- Handle and frame of a push puppet. A small figure stands on it, and a thumb pushes a button up into it from below.
- Heights are from the table, positions from the centre axis.
- Button: 35 mm across and crowned, 11.5 mm high. Its thumb face rests at 2.5 mm. It rises 10 mm, then must stop hard on its upper rim, a ring of 19 to 23 mm diameter. It also tilts, and may swell by 0.6 mm.
- Spring above the button: 18 mm outside, upper end at 25.5 mm, pushing with up to 7.9 N.
- Four 0.5 mm strings rise from the button to four flat feet, 12 mm across, at x ±12, y ±10.5. They slide at every press.
- Worst load: 100 N upward through the button.
- Room: 50 mm across, 32 mm high.
- Held by children from three years, in dry and damp rooms.
- 30,000 a year.

The button sets the inside. Its rest height, length and stroke add up to 2.5 + 11.5 + 10 = 24 mm, so the cavity is 24 mm deep with a flat roof as the stop. A 36 mm bore leaves 0.5 mm a side for swelling. A seat 19 mm across and 1.5 mm deep brings the spring's end to 25.5 mm and keeps it central.

The piece is turned and hollowed from beech rod, 45 mm across and 29 mm high. That leaves a 4.5 mm wall and a 5 mm roof, 3.5 mm over the seat. Taken as a freely supported disc, the roof bends to about 3.6 MPa under 100 N; beech bears 7 to 10 across the grain.

The top is faced in a second chucking, so that the feet stand flat. Four 1.5 mm holes are drilled in a jig and countersunk to 3 mm on top, which keeps the strings off a sharp edge there. The outer edges are rounded by 1.5 mm on top and 2.5 mm below, for the hand and the paint.

The model, in FreeCAD:

```python
"""Base."""

import FreeCAD as App
import Part
from FreeCAD import Vector

BASE_D, BASE_H = 45, 29
TOP_EDGE, RIM_EDGE = 1.5, 2.5
CAVITY_D, CAVITY_DEPTH, MOUTH_EDGE = 36, 24, 0.5
SEAT_D, SEAT_DEPTH = 19, 1.5  # the spring's seat in the roof
HOLE_D, HOLE_SINK = 1.5, 3  # the string holes, and their countersinks on top
FOOT_X, FOOT_Y = 12, 10.5

base = Part.makeCylinder(BASE_D / 2, BASE_H)
top = [e for e in base.Edges if e.CenterOfMass.z > BASE_H - 0.01]
base = base.makeFillet(TOP_EDGE, top)
rim = [e for e in base.Edges if e.CenterOfMass.z < 0.01]
base = base.makeFillet(RIM_EDGE, rim)

base = base.cut(Part.makeCylinder(CAVITY_D / 2, CAVITY_DEPTH))
bottom = [e for e in base.Edges if e.CenterOfMass.z < 0.01]
mouth = min(bottom, key=lambda e: e.Length)
base = base.makeChamfer(MOUTH_EDGE, [mouth])
base = base.cut(Part.makeCylinder(SEAT_D / 2, CAVITY_DEPTH + SEAT_DEPTH))

sink_depth = HOLE_SINK / 2  # 90 degree countersink
for x in (-FOOT_X, FOOT_X):
    for y in (-FOOT_Y, FOOT_Y):
        hole = Part.makeCylinder(HOLE_D / 2, BASE_H, Vector(x, y, 0))
        sink = Part.makeCone(
            0, HOLE_SINK / 2, sink_depth, Vector(x, y, BASE_H - sink_depth)
        )
        base = base.cut(hole).cut(sink)

result = base
Part.show(result)
```
